Each side bogie of a six-wheeled rover swings on a pivot pin and must stop at 20° either way. Five cushioned sleeves, 20 mm across, stand round the pin on a 118 mm circle, fixed to the body, from 10 to 35 mm off the wall. The moving stop goes on the back of the pin's flange, 40 mm off the wall and 92 mm across, round a 50 mm shoulder, with five M8 screws on a 72 mm circle that sit midway between the sleeves when the bogie is level. A hard landing on one wheel puts 1,000 Nm into the stop. Four are needed a year, for use in grit and rain.

With five sleeves already there, five fingers can share the blow. I lay them midway between the sleeves, in line with the screws.

At 20° a finger's axis is 16° from the sleeve's. The sleeve's centre is then 59 × sin 16° = 16.3 mm to the side, and taking off its 10 mm radius leaves a half width of 6.25 mm. So the fingers are 12.5 mm wide, and they reach out to a 66 mm radius.

Each takes 1,000 / (5 × 0.0567) = 3.5 kN, 11 mm from its root: about 118 MPa in a 12.5 × 12.7 mm section. If only two touch, it is 295 MPa. S355 bears that; 6061-T6, at about 276 MPa, would yield.

The outline is laser cut from 12.7 mm plate, which overlaps the sleeves by 7.7 mm. The 9 mm screw holes are drilled, the bore is 51 mm, corners have 3 mm radii, and zinc keeps off rust.

The part in CadQuery (millimetres):

```python
"""Side stop star. z = 0 is the face toward the wall, 27.3 mm off it; the face at z = 12.7 lies on the pin's flange."""

import math
import cadquery as cq

CLEAR = {2.5: 2.9, 3: 3.4, 4: 4.5, 5: 5.5, 6: 6.6, 8: 9, 10: 11}
SIDE_SWING = 20
PIVOT_PCD = 118
PIN_FLANGE_D = 92
PIN_PCD = 72
STOP_STAR = (132, 12.7)
STOP_BUSH = (20, 25)


def stop_star(swing):
    """Five fingers that meet the five stop bushes together."""
    count = 5
    finger = round(PIVOT_PCD * math.sin(math.radians(180 / count - swing)) - STOP_BUSH[0], 1)
    reach = STOP_STAR[0] / 2
    # local x points up the first finger
    plane = cq.Plane(origin=(0, 0, 0), xDir=(0, 1, 0), normal=(0, 0, 1))
    return (
        cq.Workplane(plane)
        .circle(PIN_FLANGE_D / 2)
        .extrude(STOP_STAR[1])
        # each finger starts inside the disc, at half its reach
        .polarArray(0.75 * reach, 0, 360, count)
        .rect(reach / 2, finger)
        .extrude(STOP_STAR[1])
        .edges("|Z")
        .fillet(3)
        .pushPoints([(0, 0)])
        .circle(51 / 2)
        .cutBlind(STOP_STAR[1])
        .polarArray(PIN_PCD / 2, 0, 360, count)
        .circle(CLEAR[8] / 2)
        .cutBlind(STOP_STAR[1])
    )


result = stop_star(SIDE_SWING)
```
